We need the driven gear on the wheel axle of a small toy. The datum is the point where the axle crosses the vertical drive shaft at 90 degrees.
- Mating gear: acetal, 14 teeth, 45 degree pitch cone, module 0.9 at its large end, 20 degree pressure angle, teeth from 3.6 to 6.3 mm from the datum. The ratio is 1:1.
- Axle: steel, with a knurled 2.4 mm seat from 3.6 to 8 mm from the datum. A 3.4 mm collar ends at 3.6 mm and stops the gear. The gear arrives over the axle's 2 mm knurled end, which mustn't spoil its bore. Knurling raises both diameters by 0.15 mm.
- Room: 8.2 mm radius round the axle, out to 9.1 mm from the datum.
- Torque: 15 mN m running, 60 mN m at stall, at 150 rpm, greased.
- Yearly need: 100,000.

The ratio and the mating gear fix the teeth: 14, module 0.9 at the back, on a 45 degree cone. What's left is the material, the hub and the grip.

The mate is acetal, so I take nylon; the two wear less on each other than either does on itself. At stall the tooth force is 60/4.95 = 12 N at the mean radius. On teeth 3.8 mm long, with a mean module of 0.7 and a form factor of 0.3, that is about 15 MPa in bending, which PA6 takes.

The bore is 2.35 mm. It passes over the axle's 2 mm end, which is 2.15 mm across its knurl, and is 0.05 mm tight on the 2.4 mm seat, whose knurl bites in and carries the torque. The teeth run on straight for 0.6 mm at the back, and a 5 mm hub carries on to 8 mm from the datum, so the whole seat is used.

The teeth widen toward the back, so the mould parts there and pulls straight. The gate is on the hub's end, away from the teeth.

CAD program (FreeCAD, mm):

```python
"""Axle gear. Its bore clears the wheel's knurl on the way to its own seat."""

import FreeCAD as App
import Part
from FreeCAD import Vector
from math import acos, atan, cos, degrees, pi, radians, sin, tan

DRAFT = 1
SHAFT_D = 2
PRESS_D = 1.95
GEAR_SEAT_D = 2.4
BEVEL_TEETH, BEVEL_FRONT, BEVEL_BACK, BEVEL_HUB = 14, 3.6, 6.3, 8  # measured from the cone's apex
BACKLASH = 0.1
HUB_D = 5


def lean(height, angle=DRAFT):
    return abs(height) * tan(radians(angle))


def polar(r, angle, z):
    return Vector(r * cos(radians(angle)), r * sin(radians(angle)), z)


def cone(d, wide, narrow):
    """A round boss, d across at the height wide, drafted toward the height narrow."""
    height = narrow - wide
    return Part.makeCone(d / 2, d / 2 - lean(height), height, Vector(0, 0, wide))


def bore(d, low, high, edge=0.3):
    """A through hole with a lead-in at each end."""
    r = d / 2
    lower = Part.makeCone(r + edge, r, edge, Vector(0, 0, low))
    middle = Part.makeCylinder(r, high - low - 2 * edge, Vector(0, 0, low + edge))
    upper = Part.makeCone(r, r + edge, edge, Vector(0, 0, high - edge))
    return middle.multiFuse([lower, upper])


def toothed(flank, teeth, z):
    """A gear's outline from (radius, half angle) of a flank at root, foot, pitch circle and tip; one tooth lies on +x."""
    edges = []
    for k in range(teeth):
        turn = 360 * k / teeth
        rise = [polar(r, turn - a, z) for r, a in flank]
        fall = [polar(r, turn + a, z) for r, a in flank]
        after = polar(flank[0][0], turn + 360 / teeth - flank[0][1], z)
        edges += [
            Part.LineSegment(rise[0], rise[1]).toShape(),
            Part.Arc(*rise[1:]).toShape(),
            Part.LineSegment(rise[3], fall[3]).toShape(),
            Part.Arc(*fall[:0:-1]).toShape(),
            Part.LineSegment(fall[1], fall[0]).toShape(),
            Part.LineSegment(fall[0], after).toShape(),
        ]
    return Part.Wire(edges)


def involute_flank(teeth, module):
    pitch = module * teeth / 2
    base, root = pitch * cos(radians(20)), pitch - 1.25 * module
    roll = lambda r: tan(acos(base / r)) - acos(base / r)
    half = lambda r: degrees((pi * module - BACKLASH) / 4 / pitch + roll(pitch) - roll(r))
    foot = max(base, pitch - 0.85 * module)
    return [(root, half(foot) + degrees(0.1 * module / root)), *((r, half(r)) for r in (foot, pitch, pitch + module))]


def mitre_gear():
    """Its cone's apex is the origin, its hub points to +z."""
    module, slant, virtual = 2 * BEVEL_BACK / BEVEL_TEETH, BEVEL_BACK * 2 ** 0.5, BEVEL_TEETH * 2 ** 0.5
    flank = [(tan(pi / 4 + atan(r / slant - 1)), a * 2 ** 0.5) for r, a in involute_flank(virtual, module)]
    back, front = (toothed([(z * r, a) for r, a in flank], BEVEL_TEETH, z) for z in (BEVEL_BACK, BEVEL_FRONT))
    teeth = Part.makeLoft([front, back], True, True)
    rim = Part.Face(back).extrude(Vector(0, 0, 0.6))
    hub = cone(HUB_D, BEVEL_BACK + 0.6, BEVEL_HUB)
    return teeth.fuse(rim).fuse(hub)


gear = mitre_gear()
gear = gear.cut(bore(GEAR_SEAT_D - SHAFT_D + PRESS_D, BEVEL_FRONT, BEVEL_HUB, edge=0.2))

result = gear
Part.show(result)
```
